- Holds a square optic (a concave mirror or grating) upright on a turning base, so that it can be aimed once and sealed.
- The optic is 25 × 25, with a flat back 6 behind the apex of its curved face. The apex must lie on the turning axis, 20 above the base's seat (the datum).
- The base has three M3 threads at (2, -17), (2, 17) and (17, 0), x being where the optic faces.
- On the axis, a hub 10 across and the pin or shaft in it rise to 6.2.
- Aiming: at least 1° of tilt and 0.5° of roll either way.
- Everything must stay within 24 of the axis, and clear a fixed wall 15 behind it while the optic swings 21° either way.
- Stray light falls on it. The optic weighs 10 g.
- Two per instrument, 4,000 a year.

The optic's back stands 6 behind the axis, and the screws lie beside and in front of it. An L of sheet joins the two: a foot under the optic and a back plate behind it, bent from aluminium 1.5 thick. At 4,000 a year laser and brake need no tool, and the screws correct what the bend gets wrong.

The back plate is 25 wide and ends level with the optic's top, so its edges serve as guides for bonding. A window 13 wide through the foot and the lower back lets the hub and pin through. It stops 7 above the seat, just under the optic, and leaves two legs 6 wide.

The foot floats 0.7 above the seat on wave washers. Moving the screws 0.2 either way gives 0.4/15 = 1.5° of tilt and 0.4/34 = 0.7° of roll. The holes are 3.4, to allow that lean. Black anodising soaks up stray light.

The part in build123d (millimetres):

```python
"""Optic mount. An optic that is bonded flush with its top and sides has its apex on the axis, facing x.
The turning axis is z, and the base's seat, the brief's datum, lies at z = 65."""

from build123d import *

DRAFT = 1
BEAM = 85
OPTIC = (6, 25)
MOUNT_T, MOUNT_SEAT, MOUNT_GAP, MOUNT_SCREWS, MOUNT_WINDOW = 1.5, 65, 0.7, [(2, -17), (2, 17), (17, 0)], (13, 72)
MOUNT_FOOT = [(-2.5, -21.5), (6.5, -21.5), (21.5, -4.5), (21.5, 4.5), (6.5, 21.5), (-2.5, 21.5)]
MOUNT_Z = MOUNT_SEAT + MOUNT_GAP
MOUNT_PATH = [(0, MOUNT_Z + MOUNT_T / 2), *((-OPTIC[0] - MOUNT_T / 2, z) for z in (MOUNT_Z + MOUNT_T / 2, BEAM + OPTIC[1] / 2))]


def outline(points, r=0):
    wire = Wire.make_polygon(points)
    face = Face(wire.fillet_2d(r, wire.vertices()) if r > 0 else wire)
    return face if face.normal_at().Z > 0 else outline(points[::-1], r)


def rect(x0, x1, y0, y1, r=0, grow=0):
    return outline([(x0 - grow, y0 - grow), (x1 + grow, y0 - grow), (x1 + grow, y1 + grow), (x0 - grow, y1 + grow)], r and r + grow)


def disc(d, x=0, y=0):
    return Face(Wire.make_circle(d / 2, Plane((x, y, 0))))


def drafted(face, z0, z1, draft=DRAFT):
    """The outline drawn from level z0 to z1, narrowing on the way by the draft."""
    solid = Solid.extrude(face.face().moved(Pos(0, 0, z0)), (0, 0, z1 - z0))
    sides = [f for f in solid.faces() if abs(f.normal_at().Z) < 0.5]
    return solid.draft(sides, Plane((0, 0, z0), z_dir=(0, 0, z1 - z0)), draft) if draft else solid


def pad(face, z0, z1, draft=0):
    add(drafted(face, z0, z1, draft))


def pocket(face, z0, z1, draft=0):
    add(drafted(face, z0, z1, draft), mode=Mode.SUBTRACT)


def across(face, y0=-260, y1=260):
    """An outline in x and z, drawn along y."""
    return Solid.extrude(face.face().moved(Pos(0, y0) * Plane.XZ.location), (0, y1 - y0, 0))


def strip(path, y0, y1, thickness=1, radius=1):
    """Sheet bent along a path in x and z."""
    with BuildSketch() as section:
        with BuildLine():
            FilletPolyline(*path, radius=radius + thickness / 2)
        trace(line_width=thickness)
    return across(section.sketch, y0, y1)


def mount_foot():
    return outline(MOUNT_FOOT, 2) - [disc(3.4, *at) for at in MOUNT_SCREWS]


half, top = MOUNT_WINDOW[0] / 2, MOUNT_WINDOW[1]
with BuildPart() as p:
    add(strip(MOUNT_PATH, -OPTIC[1] / 2, OPTIC[1] / 2, MOUNT_T, MOUNT_T))
    pad(mount_foot(), MOUNT_Z, MOUNT_Z + MOUNT_T)
    pocket(rect(-10, half, -half, half), MOUNT_Z, top)

result = p.part
```
